In an outrunner motor this cap joins the magnet ring to the shaft and seats the propeller, passing 0.18 N m at 29,500 rpm; 16,000 are made a year, and the coils below it need cooling air. On the motor's axis, with heights from its mounting face, a steel ring of 27 mm outside and 24.94 mm bore ends at 15.5 mm and is to be bonded on; inside it, 14 magnets, each 21° wide and 1.2 mm thick, reach up to 14 mm and need even spacing. The shaft has a 6.8 mm collar up to 17.2 mm and a 5.03 mm seat from there to 20 mm, the propeller's 12.8 mm hub rests at 20.4 mm, the coils rise to 15.5 mm out to a radius of 10 mm, and the stator core that carries them, 22 mm across, rises to 14 mm.

Speed asks for low mass and true running, so the cap is turned from 7075-T6 bar, then milled.

Its 5.00 mm bore presses on the 5.03 mm shaft seat and rests on the collar. A 24.90 mm spigot centres the steel ring with 0.02 mm all round for adhesive. The spigot's lower face, at 14 mm, stops the magnets in height. From it, 14 fingers reach 1.2 mm further down between the magnets; on their 23 mm inside diameter they clear the stator core by 0.5 mm all round. Each notch is 21.5° wide, so the magnets space themselves during bonding.

Six spokes, 1.6 mm wide, join hub and rim, with windows between them for air over the coils. At the hub's 6.6 mm radius the torque is 0.18 / 0.0066 = 27 N, or 4.5 N a spoke. The underside slopes up toward the hub and clears the coils by about 0.7 mm at their outer edge. A flat 12.4 mm face on top seats the propeller.

The part in build123d (millimetres):

```python
"""Rotor bell."""

import math
from build123d import *

CUT_R = 1.1
STATOR_D = 22
POLES, MAGNET_ARC, MAGNET_T, AIR_GAP, BOND = 14, 21, 1.2, 0.25, 0.02
MAGNET_R = STATOR_D / 2 + AIR_GAP
FINGER_H, FINGER_PLAY = 1.2, 0.25  # the bell's fingers space the magnets: height, and degrees of play a side
RING_BORE = 2 * (MAGNET_R + MAGNET_T + BOND)
BELL_D, RING_Z, RING_H, SPIGOT_H, SPIGOT_BORE = 27, 6.5, 9, 1.5, 23
RING_TOP = RING_Z + RING_H
RIM_TOP, DOME_Z, HUB_Z, SEAT_Z, SEAT_D, HUB_FLAT_D = 17, 15.9, 17.2, 20.4, 12.4, 10
SPOKES, SPOKE_W, WINDOW_FROM, WINDOW_TO = 6, 1.6, 6.6, 11.3
PROP_SHAFT_D = 5


def shape(points, radius=0):
    """A face from its corners, each rounded by its own third number or by radius."""
    edges, ends = [], []
    for before, corner, after in zip(points[-1:] + points[:-1], points, points[1:] + points[:1]):
        p, r = Vector(corner[:2]), corner[2] if len(corner) > 2 else radius
        u, v = (Vector(before[:2]) - p).normalized(), (Vector(after[:2]) - p).normalized()
        half = math.radians(u.get_angle(v)) / 2
        if r == 0 or half > 1.56:
            ends.append((p, p))
            continue
        ends.append((p + u * (r / math.tan(half)), p + v * (r / math.tan(half))))
        edges.append(Edge.make_three_point_arc(ends[-1][0], p + (u + v).normalized() * (r / math.sin(half) - r), ends[-1][1]))
    edges += [Edge.make_line(a[1], b[0]) for a, b in zip(ends, ends[1:] + ends[:1])]
    face = Face(Wire(edges))
    return face if face.normal_at().Z > 0 else -face


def turned(profile):
    """The face of a turned piece in (radius, z)."""
    return Plane.XZ * shape(profile)


def bell_profile():
    bore, rim, spigot, low = PROP_SHAFT_D / 2, BELL_D / 2, RING_BORE / 2 - BOND, RING_TOP - SPIGOT_H - FINGER_H
    outside = [(bore, SEAT_Z), (SEAT_D / 2, SEAT_Z), (SEAT_D / 2 + 0.4, SEAT_Z - 0.6), (spigot, RIM_TOP + 0.2), (rim, RIM_TOP - 0.4), (rim, RING_TOP), (spigot, RING_TOP),
               (spigot, low + 0.3), (spigot - 0.3, low)]
    inside = [(SPIGOT_BORE / 2, low), (SPIGOT_BORE / 2, DOME_Z), (HUB_FLAT_D / 2, HUB_Z), (bore + 0.3, HUB_Z), (bore, HUB_Z + 0.3)]
    return outside + inside


def bell_window():
    with BuildSketch() as window:
        Circle(WINDOW_TO)
        Circle(WINDOW_FROM, mode=Mode.SUBTRACT)
        with PolarLocations(0, SPOKES, 180 / SPOKES):
            Rectangle(BELL_D, SPOKE_W, align=(Align.MIN, Align.CENTER), mode=Mode.SUBTRACT)
        fillet(window.vertices(), CUT_R)
    return window.sketch


def magnet_seat():
    """The first of the notches between the bell's fingers."""
    rays = [Vector(1, 0).rotate(Axis.Z, angle) for angle in (-FINGER_PLAY, MAGNET_ARC + FINGER_PLAY)]
    return shape([tuple(ray * radius)[:2] for ray, radius in zip(rays + rays[::-1], [STATOR_D / 2 - 2] * 2 + [BELL_D / 2 + 2] * 2)])


with BuildPart() as bell:
    add(turned(bell_profile()))
    revolve(axis=Axis.Z)
    extrude(bell_window(), amount=SEAT_Z, dir=(0, 0, 1), mode=Mode.SUBTRACT)
    with BuildSketch(), PolarLocations(0, POLES):
        add(magnet_seat())
    extrude(amount=RING_TOP - SPIGOT_H, mode=Mode.SUBTRACT)

result = bell.part
```
